- Two opposed cords roll a robot hand's thumb about its root, 60° either way. This part passes their pull to the thumb's hollow shaft and stops the shaft from sliding out of its bush.
- Distances run along the shaft from the bush's end face.
- Shaft: 10 mm across, ends at 8.7, with a cross hole of 2 at 4.1.
- Cords: 0.6 mm, both arrive at 7.1. The thumb needs about 1 N m from a pull of up to 167 N.
- A ring magnet, 16 x 12 x 1.5, turns with the shaft and lies from 0.2 to 1.7. A sensor beside it leaves 8.8 of radius free.
- The pit around it ends at 11.7.
- Assembly: it is slipped on from the side before the shaft comes through.
- 40 a year.

The lever comes first. At 7.5 mm, 167 N gives 1.25 N m before friction in the cords' path, which leaves room for the 1 N m asked. With a rim over the cord the pulley is 16 mm across, level with the magnet and inside the 8.8 mm radius.

I turn it from 7075 rod and ream the bore to the 10 mm shaft. Both cords share one groove, 1.1 mm wide, and are tied in two 1 mm holes through the end flange, 2 mm apart. One such hole is too small for both: two 0.6 mm cords side by side need 1.2 mm. The groove is too narrow for that as well, so each cord is tied in the hole that it reaches first, and the two never overlap.

A set screw that only pressed on the shaft could slip or dent it. A radial M3 screw with a dog point enters the shaft's hole instead. At 1 N m the 2 mm dog carries 1 / 0.005 = 200 N, or 64 MPa in shear. The same screw keeps the shaft in place.

Toward the bush the body steps down to 11.9 mm as a seat for the magnet. The step's face runs 0.15 mm from the bush and is there to take the end thrust, so that the magnet never rubs. The magnet lies only 0.05 mm behind that face, and such magnets are commonly up to 0.1 mm too thick: against a shoulder at 1.7, one of 1.6 mm would stand out by 0.05 mm and rub. The shoulder behind the magnet is therefore at 1.8. The magnet is glued in with its front 0.05 mm behind the step's face, not pushed against the shoulder: for this the step's face stands on a flat plate and the magnet on 0.05 mm shims. At 1.5 mm thick it lies from 0.2 to 1.7, with 0.1 mm of glue behind it, and one of 1.6 mm just fits.

CAD program (FreeCAD, mm):

```python
"""Roll pulley."""

import FreeCAD as App
import Part
from FreeCAD import Vector

EDGE = 0.3  # lead-in on small pieces
BOND = 0.05  # glue line
PLAY = 0.2  # from the bush's end face to the magnet
GROOVE_W = 1.1
TENDON_D = 0.6
HUB_R = 5
HUB_SHOULDER = -14
THUMB_BUSH_LEN = 11.3
ROLL_PULLEY_R = 8
ROLL_PULLEY_W = 8.5
ROLL_MAGNET_BORE_R, ROLL_MAGNET_T, END_PLAY = 6, 1.5, 0.15  # END_PLAY: at each end of the thumb's bush
MAGNET_SPARE = 0.1  # behind the magnet, which may be so much too thick
DRILL_POINT = 0.3  # in diameters


def section(points):
    """The half section of a round piece, as (radius, z) points."""
    corners = [Vector(r, 0, z) for r, z in points]
    return Part.Face(Part.makePolygon(corners + corners[:1]))


def hole_shape(at, d, depth, direction):
    hole = Part.makeCylinder(d / 2, depth, at, direction)
    point = Part.makeCone(d / 2, 0, DRILL_POINT * d, at + direction * depth, direction)
    return hole.fuse(point)


def groove(rim_r, pitch_r, z, width=GROOVE_W):
    root = pitch_r - TENDON_D / 2
    return [(rim_r, z - width / 2), (root, z - width / 2), (root, z + width / 2), (rim_r, z + width / 2)]


PULLEY_TOP = HUB_SHOULDER - THUMB_BUSH_LEN
ROLL_MAGNET_Z = PULLEY_TOP - PLAY - ROLL_MAGNET_T
ROLL_SEAT_Z = ROLL_MAGNET_Z - MAGNET_SPARE  # the shoulder; the magnet is glued in clear of it
PULLEY_SCREW_Z = ROLL_MAGNET_Z - 2.4
ROLL_GROOVE_Z, ROLL_PITCH_R = PULLEY_TOP - ROLL_PULLEY_W + 1.4, ROLL_PULLEY_R - 0.5
ROLL_PULLEY_SECTION = [(HUB_R, PULLEY_TOP - ROLL_PULLEY_W), (ROLL_PULLEY_R, PULLEY_TOP - ROLL_PULLEY_W), *groove(ROLL_PULLEY_R, ROLL_PITCH_R, ROLL_GROOVE_Z),
                       (ROLL_PULLEY_R, ROLL_SEAT_Z), (ROLL_MAGNET_BORE_R - BOND, ROLL_SEAT_Z), (ROLL_MAGNET_BORE_R - BOND, PULLEY_TOP - END_PLAY),
                       (HUB_R + EDGE, PULLEY_TOP - END_PLAY), (HUB_R, PULLEY_TOP - END_PLAY - EDGE)]
ROLL_PULLEY_HOLES = [Part.makeCylinder(3 / 2, 4.5, Vector(0, ROLL_PULLEY_R, PULLEY_SCREW_Z), Vector(0, -1, 0))]  # M3, through the wall
ROLL_PULLEY_HOLES += [hole_shape(Vector(1 - ROLL_PULLEY_R, k, PULLEY_TOP - ROLL_PULLEY_W), 1, 1.3, Vector(0, 0, 1)) for k in (1, -1)]  # one for each cord


def make_roll_pulley():
    """Turns the thumb's hollow shaft by the dog of its screw, and keeps it in its bush. The bush's end face is at z = -25.3; the brief's distances run from there toward -Z"""
    pulley = section(ROLL_PULLEY_SECTION).revolve(Vector(0, 0, 0), Vector(0, 0, 1), 360)
    for hole in ROLL_PULLEY_HOLES:
        pulley = pulley.cut(hole)
    return pulley.removeSplitter()


result = make_roll_pulley()
Part.show(result)
```
